- Houses the sensor board and lens of a small tilting camera on a racing quadcopter.
- Datum: the tilt axis (x), with z forward along the line of sight.
- Lens: M12 x 0.5 thread, screwed in from the front for focus. A lock ring bears on the nose at z = 13.5.
- Sensor board: 22 x 21 x 1 mm, its front face at z = -2.8, with screw holes at (±9.4, ±8.9). A lid closes the back at z = -4.5 and clamps the board with four 1.7 mm tapping screws.
- Two bracket ears clamp the case at x = ±13. Their M2 screws need metal threads, in inserts 3 mm across and 3 long.
- The case swings from level to 60° up through a plate 11 mm above the axis. The plate's opening is 34 mm wide just behind the axis and 26 ahead of it, and its rear edge is 8.9 mm behind the axis.
- 2,000 a year.

The plate's opening shapes the outside. The back is a 25.6 x 25.2 mm square that covers the board, and ahead of it the case narrows like a bell to a 15.4 mm nose, so it swings up clear of the opening's edges.

ABS is light, tough enough for knocks and good for tapping screws. Moulding forms the bell, posts and ribs together. The hollow opens at the back with 0.6° of draft and side walls of about 1.5 mm, and the insert holes need two side pins.

The nose is tapped M12 x 0.5 over 4.3 mm, more than eight turns, which keeps the lens square.

Four posts stop the board at z = -2.8, and their pilot holes take the lid screws.

Flat 7 mm pads stand out to 26 mm across, so the ears clamp there and nowhere else. Ribs behind them give each insert a hole 4 mm deep, with 0.8 mm of plastic left at its end. The holes are 2.7 mm across and the inserts are melted in with a hot tip, so the knurls sink 0.15 mm into the plastic all round. Holes of 3 mm, as wide as the inserts, would leave the knurls nothing to grip, and the pivot screws could pull them out.

The part in CadQuery (millimetres):

```python
"""Camera case."""

import math
import cadquery as cq

ARM_ANGLES = (135, 225, 45, 315)  # one in each quadrant
CASE, CASE_CORNER, CASE_BACK, CASE_WALL, CASE_DRAFT = (25.6, 25.2), 2.5, -4.5, 1.5, 0.6
CASE_FLARE = [(7.7, 13.5), (8.3, 11), (10, 8), (12.3, 5.5), (15, 2.2), (18, -2.4)]
CASE_HOLLOW = [(7.2, 9.2), (8.8, 7.1), (11.2, 4.5), (13.8, 1.3), (16.8, -3.2)]
NOSE_Z = CASE_FLARE[0][1]
LENS_THREAD = 12
PIVOT_W = 26
PIVOT_PAD = 7
PIVOT_RIB = (8.2, 5.6)
INSERT_HOLE = 2.7  # the inserts are 3 across, and their knurls melt into the wall
PIVOT_DEPTH = 4
SENSOR, SENSOR_Z = (22, 21, 1), -3.8
SENSOR_FRONT = SENSOR_Z + SENSOR[2]
POST_AT = (9.4, 8.9)
POST_D = 4.2
POST_PILOT = 1.35
POST_DEPTH = 4.6


def polar(radius, angle):
    return radius * math.cos(math.radians(angle)), radius * math.sin(math.radians(angle))


def corners_of(at):
    """The four places (+-x, +-y), in the order of ARM_ANGLES."""
    return [(math.copysign(at[0], polar(1, a)[0]), math.copysign(at[1], polar(1, a)[1])) for a in ARM_ANGLES]


def case_prism(inset, draft, height):
    """The case's square, from its back face forward, narrowing by draft."""
    lean = height * math.tan(math.radians(draft))
    back, front = [
        cq.Sketch()
        .rect(CASE[0] - 2 * less, CASE[1] - 2 * less)
        .vertices()
        .fillet(CASE_CORNER - inset)
        .reset()
        for less in (inset, inset + lean)
    ]
    return (
        cq.Workplane("XY", origin=(0, 0, CASE_BACK))
        .placeSketch(back, front.moved(cq.Location(cq.Vector(0, 0, height))))
        .loft(ruled=True)
    )


def case_body(flare, inset):
    """A bell that flares from the nose and is cut off flat on four sides."""
    prism = case_prism(inset, CASE_DRAFT, NOSE_Z - CASE_BACK + 1)
    return (
        cq.Workplane("XZ")
        .moveTo(*flare[0])
        .spline(flare[1:], includeCurrent=True)
        .lineTo(flare[-1][0], CASE_BACK)
        .lineTo(0, CASE_BACK)
        .lineTo(0, flare[0][1])
        .close()
        .revolve(360, (0, 0, 0), (0, 1, 0))
        .intersect(prism)
    )


def case_outside():
    outside = case_body(CASE_FLARE, 0)
    r = PIVOT_PAD / 2
    for side in (-1, 1):  # flat pads that the bracket's ears clamp
        pad = (
            cq.Workplane("YZ", origin=(side * PIVOT_W / 2, 0, 0))
            .moveTo(-r, CASE_BACK)
            .lineTo(r, CASE_BACK)
            .lineTo(r, 0)
            .threePointArc((0, r), (-r, 0))
            .close()
            .extrude(-side)
        )
        outside = outside.union(pad)
    return outside


def case_room():
    room, taper = case_body(CASE_HOLLOW, CASE_WALL), NOSE_Z * math.tan(math.radians(CASE_DRAFT))
    for side in (-1, 1):  # ribs for the brass inserts
        rib = (
            cq.Workplane("XY", origin=(side * (PIVOT_RIB[0] + 3), 0, SENSOR_FRONT))
            .rect(6, PIVOT_RIB[1])
            .workplane(offset=NOSE_Z)
            .rect(6 + 2 * taper, PIVOT_RIB[1] + 2 * taper)
            .loft(ruled=True)
        )
        room = room.cut(rib)
    for x, y in corners_of(POST_AT):
        foot = cq.Vector(x, y, SENSOR_FRONT)
        post = cq.Solid.makeCone(POST_D / 2 + 0.2, POST_D / 2 + 0.2 + taper, NOSE_Z, foot)
        pilot = cq.Solid.makeCone(POST_PILOT / 2 + 0.03, POST_PILOT / 2 - 0.03, POST_DEPTH, foot)
        room = room.cut(cq.Workplane(obj=post)).union(cq.Workplane(obj=pilot))
    return room


outside, room = case_outside(), case_room()
case = outside.cut(room)
case = case.cut(
    cq.Workplane("XY", origin=(0, 0, CASE_HOLLOW[0][1])).circle(LENS_THREAD / 2).extrude(NOSE_Z)
)
for side in (-1, 1):
    case = case.cut(
        cq.Workplane("YZ", origin=(side * PIVOT_W / 2, 0, 0))
        .circle(INSERT_HOLE / 2)
        .extrude(-side * PIVOT_DEPTH)
    )

result = case
```
